A servo motor bolts to a robot arm by this end piece, which also holds the front shaft bearing; 10,000 are needed a year. Taking the mounting face as zero, the arm has an 80 mm register 3.5 mm deep and M8 threads on a 130 mm circle at 45°; the bearing, 47 mm across and 14 wide, lies from 0.5 to 14.5 mm behind, stopped in front by a 1.75 mm bore circlip and clamped from behind, through a 0.2 mm shim, by a plate on four M4 screws, driven from the front on a 60 mm circle at 45°. The motor's 115 mm square body has a channel along each corner, its walls 37 mm from the axis, for the M8 screws. It starts 10.5 mm behind, with a 101 mm bore to be sealed and M5 threads at (−32, 52) mm, seen from the front, and its three quarter turns, whose heads may not stand above the face; the bearing loads the piece with up to 1.3 kN radially.

The piece is a plate with a bearing hub and a hollow back, and at 10,000 a year that is a die casting in A380. Cores leave a web of 3.2 to 4 mm, and eight ribs tie the hub to the rim, so the walls stay even and the bearing load has a short path.

Machining is kept to the fits, the seating faces and the holes. Face, 80 mm pilot, 47 mm seat and circlip groove are turned in one clamping, which keeps the bearing true to the arm. The rear spigot is 0.03 mm under its 101 mm bore and carries an O-ring groove.

The M5 heads are 5 mm high and lie in edge notches 6 mm deep, 1 mm below the face. The M4 heads sit in counterbores in the pilot, with depth for a seal under each. Draft is 1.5° outside and 3° in the pockets.

The part in FreeCAD (millimetres):

```python
"""Front flange. z = 0 is the mounting face; the arm lies toward +z, the motor toward -z."""

import math
import FreeCAD as App
import Part
from FreeCAD import Vector

SIDE = 115
HALF = SIDE / 2
CHANNEL = 37  # the walls of the corner channels, from the axis
CHANNEL_FLOOR = 6
LIP, LIP_EDGE = 3, 0.8  # the channels' lips are bevelled
FRONT_SEAM = -10.5
DRAFT, POCKET_DRAFT, CAST_R, ROOT_R, RIB = 1.5, 3, 1, 0.8, 3  # the flange is a die casting
STOCK = 0.5  # on its machined faces
LEAD_IN = 0.5
EDGE = 0.3  # breaks the edges that a hand meets
SLIP = 0.03  # a spigot is so much under its bore
CLEARANCE = {3: 3.4, 4: 4.5, 5: 5.5}
PLATE = 8
PLATE_R = 10
PILOT_D, PILOT_HEIGHT = 80, 3  # js6, centres the motor in the arm
MOUNT_CIRCLE, MOUNT_D = 130, 9  # for M8
TIE_AT = (-32, 52)
NOTCH_WIDTH, NOTCH_DEPTH = 10.5, 6
RETAINER_CIRCLE = 60
INNER_BORE_D, INNER_BORE_DEPTH = 7.6, 5.4
SPIGOT_LENGTH, SPIGOT_WALL = 6.5, 4
FRONT_SEAT_D = 101
FLANGE_HUB_D, FLANGE_BOSS_D, FLANGE_WEB, FLANGE_RIB_END = 56, 11, 4, -11
FLANGE_WALL, FLANGE_GROOVE_D, FLANGE_GROOVE = 2.5, 108, 2.7
GLAND_DEPTH = 1.15
GLAND_WIDTH = 2
GLAND_FROM = 2.5
FRONT_BEARING = (20, 47, 14)  # 6204-2RS, located
FRONT_BEARING_FACE = -0.5
FRONT_BEARING_BACK = FRONT_BEARING_FACE - FRONT_BEARING[2]
BORE_CLIP, BORE_GROOVE_D, BORE_GROOVE_WIDTH = 1.75, 49.5, 1.85  # DIN 472 47 x 1.75
BEARING_SHIM = (37, 46.9, 0.2)  # DIN 988, picked so that the seated retainer just nips the outer ring

ORIGIN, Z_AXIS = Vector(0, 0, 0), Vector(0, 0, 1)


def polar(radius, angle):
    return radius * math.cos(math.radians(angle)), radius * math.sin(math.radians(angle))


def circle_of(diameter, count, start=0):
    return [polar(diameter / 2, start + 360 * k / count) for k in range(count)]


def pinwheel(u, v):
    return [(u, v), (-v, u), (-u, -v), (v, -u)]


def lean(height, angle=DRAFT):
    return height * math.tan(math.radians(angle))


MOUNT_HOLES = circle_of(MOUNT_CIRCLE, 4, 45)
TIE_HOLES = pinwheel(*TIE_AT)
RETAINER_HOLES = circle_of(RETAINER_CIRCLE, 4, 45)


def outline(corners, v_axis=Vector(0, 1, 0)):
    """A closed wire through corners (u, v), or (u, v, radius) where one is rounded."""
    points = [Vector(c[0], 0, 0) + v_axis * c[1] for c in corners]
    turns = []
    for k, corner in enumerate(corners):
        point = points[k]
        if len(corner) > 2:
            radius = corner[2]
            back = (points[k - 1] - point).normalize()
            on = (points[(k + 1) % len(points)] - point).normalize()
            half = back.getAngle(on) / 2
            reach = radius / math.tan(half)
            middle = point + (back + on).normalize() * (radius / math.sin(half) - radius)
            turns.append([point + back * reach, middle, point + on * reach])
        else:
            turns.append([point])
    edges = []
    for k, turn in enumerate(turns):
        edges.append(Part.LineSegment(turns[k - 1][-1], turn[0]).toShape())
        if len(turn) > 1:
            edges.append(Part.Arc(*turn).toShape())
    return Part.Wire(edges)


def inset(corners, distance):
    """The corners, which run counterclockwise, with every side moved inward."""
    moved = []
    for k, (u, v, *radius) in enumerate(corners):
        before, after = corners[k - 1], corners[(k + 1) % len(corners)]
        a = math.atan2(v - before[1], u - before[0])
        b = math.atan2(after[1] - v, after[0] - u)
        scale = distance / (1 + math.cos(b - a))
        change = -distance if math.sin(b - a) > 0 else distance
        moved.append((u - scale * (math.sin(a) + math.sin(b)), v + scale * (math.cos(a) + math.cos(b)),
                      *[r + change for r in radius]))
    return moved


def drafted(corners, z, height, angle=DRAFT):
    """A prism on the outline at z, up or down by height, whose sides lean inward by angle."""
    base = outline(corners).translated(Vector(0, 0, z))
    end = outline(inset(corners, lean(abs(height), angle))).translated(Vector(0, 0, z + height))
    return Part.makeLoft([base, end], True, True)


def section(corners):
    """Half a section through (radius, z) corners, revolved about z."""
    return Part.Face(outline(corners, Z_AXIS)).revolve(ORIGIN, Z_AXIS, 360)


def frame_corners():
    """The square with its four corner channels: a flat floor and bevelled lips."""
    half = [(HALF, CHANNEL - LIP, LIP_EDGE), (HALF - LIP, CHANNEL, LIP_EDGE), (CHANNEL + CHANNEL_FLOOR, CHANNEL, 1)]
    quarter = half + [(v, u, r) for u, v, r in half[::-1]]
    return [(*pinwheel(u, v)[k], r) for k in range(4) for u, v, r in quarter]


def spigot_cut(seat_d, face, way):
    """What the lathe takes off round a spigot that stands on z = face and points along way, with its O-ring gland."""
    r, floor, inner = (seat_d - SLIP) / 2, seat_d / 2 - GLAND_DEPTH, seat_d / 2 - SPIGOT_WALL - 1
    gland = [(r, GLAND_FROM + GLAND_WIDTH), (floor, GLAND_FROM + GLAND_WIDTH), (floor, GLAND_FROM), (r, GLAND_FROM)]
    corners = [(inner, SPIGOT_LENGTH), (r - LEAD_IN, SPIGOT_LENGTH), (r, SPIGOT_LENGTH - LEAD_IN), *gland, (r, 0), (SIDE, 0), (SIDE, SPIGOT_LENGTH + 2), (inner, SPIGOT_LENGTH + 2)]
    return section([(radius, face + way * height) for radius, height in corners])


def level_face(shape, z):
    """The largest flat face at that height."""
    level = [f for f in shape.Faces if isinstance(f.Surface, Part.Plane)
             and abs(f.Surface.Axis.z) > 0.999 and abs(f.CenterOfMass.z - z) < 0.01]
    return max(level, key=lambda f: f.Area)


FLANGE_HUB_END = FRONT_BEARING_BACK - BEARING_SHIM[2]
BORE_GROOVE_FRONT = FRONT_BEARING_FACE + BORE_CLIP


def flange_pocket():
    """The hollow back between rim and bearing hub, less four screw bosses and eight ribs"""
    end, inside, hub = FRONT_SEAM - SPIGOT_LENGTH - STOCK, FRONT_SEAT_D / 2 - SPIGOT_WALL, FLANGE_HUB_D / 2
    low, high, step, hub_end = STOCK - FLANGE_WEB, PILOT_HEIGHT + STOCK - FLANGE_WEB, PILOT_D / 2 - FLANGE_WEB, FLANGE_HUB_END - STOCK
    pocket = section([(inside, end), (inside - lean(low - end, POCKET_DRAFT), low, 2 * CAST_R), (step + PILOT_HEIGHT, low, 2 * CAST_R), (step, high, 2 * CAST_R),
                      (hub + lean(high - hub_end, POCKET_DRAFT), high, 2 * CAST_R), (hub, hub_end), (0, hub_end), (0, end)])
    boss_r = FLANGE_BOSS_D / 2
    bosses = [Part.makeCone(boss_r, boss_r + lean(-hub_end, POCKET_DRAFT), -hub_end, Vector(u, v, hub_end)) for u, v in RETAINER_HOLES]
    side = (RIB - 0.5) / 2
    rib = drafted([(hub - 1, -side), (inside + 1, -side), (inside + 1, side), (hub - 1, side)], FLANGE_RIB_END, -FLANGE_RIB_END, -POCKET_DRAFT)
    ribs = [rib.rotated(ORIGIN, Z_AXIS, 45 * k) for k in range(8)]
    pocket = pocket.cut(bosses + ribs).removeSplitter()

    # The roots of bosses and ribs, without the rings of the pocket and the seams of the bosses
    roots = []
    for e in pocket.Edges:
        is_ring = isinstance(e.Curve, Part.Circle) and e.Curve.Radius > hub - 1
        is_seam = isinstance(e.Curve, Part.Line) and e.BoundBox.ZLength > 0.1
        if FLANGE_RIB_END + 0.1 < e.CenterOfMass.z < 0 and not is_ring and not is_seam:
            roots.append(e)
    return pocket.makeFillet(ROOT_R, roots)


def flange_cores():
    """A groove round the spigot, which widens into a pocket along each side, keeps the walls even"""
    mouth, outer, inner = FRONT_SEAM - STOCK - CAST_R, FLANGE_GROOVE_D / 2, FLANGE_GROOVE_D / 2 - FLANGE_GROOVE
    start, end, depth = TIE_AT[0] + NOTCH_WIDTH / 2 + FLANGE_WALL, CHANNEL - FLANGE_WALL, -FLANGE_WEB - mouth
    slant = lean(depth, POCKET_DRAFT)
    pocket = drafted([(start, CHANNEL - LIP), (end, CHANNEL - LIP), (end, HALF - FLANGE_WALL, LIP), (start, HALF - FLANGE_WALL, LIP)], mouth, depth, POCKET_DRAFT)
    pocket = pocket.makeFillet(ROOT_R, [e for e in pocket.Edges if e.CenterOfMass.z > -FLANGE_WEB - 0.1])
    pocket = pocket.cut(Part.makeCylinder((inner + outer) / 2, -mouth, Vector(0, 0, mouth)))
    groove = section([(inner, mouth), (outer, mouth), (outer - slant, -FLANGE_WEB, ROOT_R), (inner + slant, -FLANGE_WEB, ROOT_R)])
    return groove.multiFuse([pocket.rotated(ORIGIN, Z_AXIS, 90 * k) for k in range(4)]).removeSplitter()


def notch_outline(radius, z):
    """Round at the screw, and open past the side of the plate."""
    u, v = TIE_AT
    far = v + NOTCH_WIDTH
    arc = Part.Arc(Vector(u - radius, v, z), Vector(u, v - radius, z), Vector(u + radius, v, z)).toShape()
    sides = Part.makePolygon([Vector(u + radius, v, z), Vector(u + radius, far, z), Vector(u - radius, far, z), Vector(u - radius, v, z)])
    return Part.Wire([arc, *sides.Edges])


def flange_casting():
    """The front flange as it leaves the die, parted at the back of its plate."""
    rim_end, hub_end, nose, joint = FRONT_SEAM - SPIGOT_LENGTH - STOCK, FLANGE_HUB_END - STOCK, PILOT_HEIGHT + STOCK, FRONT_SEAM - STOCK
    rim, pilot, bore = FRONT_SEAT_D / 2 + STOCK, PILOT_D / 2 + STOCK, FRONT_BEARING[1] / 2 - STOCK
    head, shank, seat = INNER_BORE_D / 2 - STOCK, CLEARANCE[4] / 2 - STOCK / 2, nose - INNER_BORE_DEPTH
    plate = drafted([(u, v, PLATE_R) for u, v in pinwheel(HALF, HALF)], -PLATE, PLATE + STOCK)
    frame = drafted(frame_corners(), -PLATE, joint + PLATE)
    body = section([(0, nose), (pilot, nose, CAST_R), (pilot + lean(PILOT_HEIGHT), STOCK, CAST_R), (rim + 4, STOCK), (rim + 4, joint), (rim + lean(SPIGOT_LENGTH), joint, CAST_R),
                    (rim, rim_end, CAST_R), (0, rim_end)])
    casting = plate.fuse(frame).removeSplitter().fuse(body).removeSplitter()
    casting = casting.cut([flange_pocket(), flange_cores()]).removeSplitter()
    casting = casting.cut(section([(0, nose), (bore, nose), (bore - lean(nose + PLATE, POCKET_DRAFT), -PLATE), (bore, hub_end), (0, hub_end)]))
    # Notches for the heads of the four edge screws
    notch_r, notch_height = NOTCH_WIDTH / 2 - lean(NOTCH_DEPTH, POCKET_DRAFT), NOTCH_DEPTH + 2 * STOCK
    notch = Part.makeLoft([notch_outline(notch_r, -NOTCH_DEPTH),
                           notch_outline(notch_r + lean(notch_height, POCKET_DRAFT), notch_height - NOTCH_DEPTH)], True, True)
    casting = casting.cut([notch.rotated(ORIGIN, Z_AXIS, 90 * k) for k in range(4)])
    # Cored holes, which are drilled to size
    mouth = MOUNT_D / 2 - STOCK / 2
    cored = [Part.makeCone(mouth - lean(PLATE, POCKET_DRAFT), mouth, PLATE + STOCK, Vector(u, v, -PLATE)) for u, v in MOUNT_HOLES]
    for u, v in RETAINER_HOLES:
        cored.append(Part.makeCone(head - lean(INNER_BORE_DEPTH, POCKET_DRAFT), head, INNER_BORE_DEPTH, Vector(u, v, seat)))
        cored.append(Part.makeCone(shank, shank - lean(seat - hub_end, POCKET_DRAFT), seat - hub_end, Vector(u, v, hub_end)))
    return casting.cut(cored).removeSplitter()


def through_hole(diameter, u, v):
    return Part.makeCylinder(diameter / 2, SIDE, Vector(u, v, -HALF))


def on_mount_axis(point):
    return any(math.hypot(point.x - u, point.y - v) < 0.01 for u, v in MOUNT_HOLES)


pilot, bore, groove = PILOT_D / 2, FRONT_BEARING[1] / 2, BORE_GROOVE_D / 2
flange = flange_casting()
flange = flange.cut(spigot_cut(FRONT_SEAT_D, FRONT_SEAM, -1))
flange = flange.cut(Part.makeCylinder((RETAINER_CIRCLE + FLANGE_BOSS_D + 2) / 2, 2 * STOCK, Vector(0, 0, FLANGE_HUB_END - 2 * STOCK)))
# Face, pilot, bearing seat and circlip groove
flange = flange.cut(section([(SIDE, 0), (pilot, 0), (pilot, PILOT_HEIGHT - LEAD_IN), (pilot - LEAD_IN, PILOT_HEIGHT), (bore, PILOT_HEIGHT),
                             (bore, BORE_GROOVE_FRONT), (groove, BORE_GROOVE_FRONT), (groove, BORE_GROOVE_FRONT - BORE_GROOVE_WIDTH),
                             (bore, BORE_GROOVE_FRONT - BORE_GROOVE_WIDTH), (bore, FLANGE_HUB_END + LEAD_IN), (bore + LEAD_IN, FLANGE_HUB_END),
                             (0, FLANGE_HUB_END), (0, PILOT_HEIGHT + 2 * STOCK), (SIDE, PILOT_HEIGHT + 2 * STOCK)]))
holes = [through_hole(MOUNT_D, u, v) for u, v in MOUNT_HOLES]
holes += [through_hole(CLEARANCE[5], u, v) for u, v in TIE_HOLES]
holes += [through_hole(CLEARANCE[4], u, v) for u, v in RETAINER_HOLES]
counterbores = [Part.makeCylinder(INNER_BORE_D / 2, INNER_BORE_DEPTH + STOCK, Vector(u, v, PILOT_HEIGHT - INNER_BORE_DEPTH)) for u, v in RETAINER_HOLES]
flange = flange.cut(holes).cut(counterbores).removeSplitter()
# Broken edges: round the face with its notches, at the mouths in the pilot, and at both ends of the mounting holes
face, nose = (level_face(flange, z) for z in (0, PILOT_HEIGHT))
nose_mouths = [e for w in nose.Wires if not w.isSame(nose.OuterWire) for e in w.Edges]
mouths = [e for e in flange.Edges if on_mount_axis(e.CenterOfMass)]
flange = flange.makeChamfer(EDGE, [*face.OuterWire.Edges, *nose_mouths, *mouths])

result = flange
Part.show(result)
```
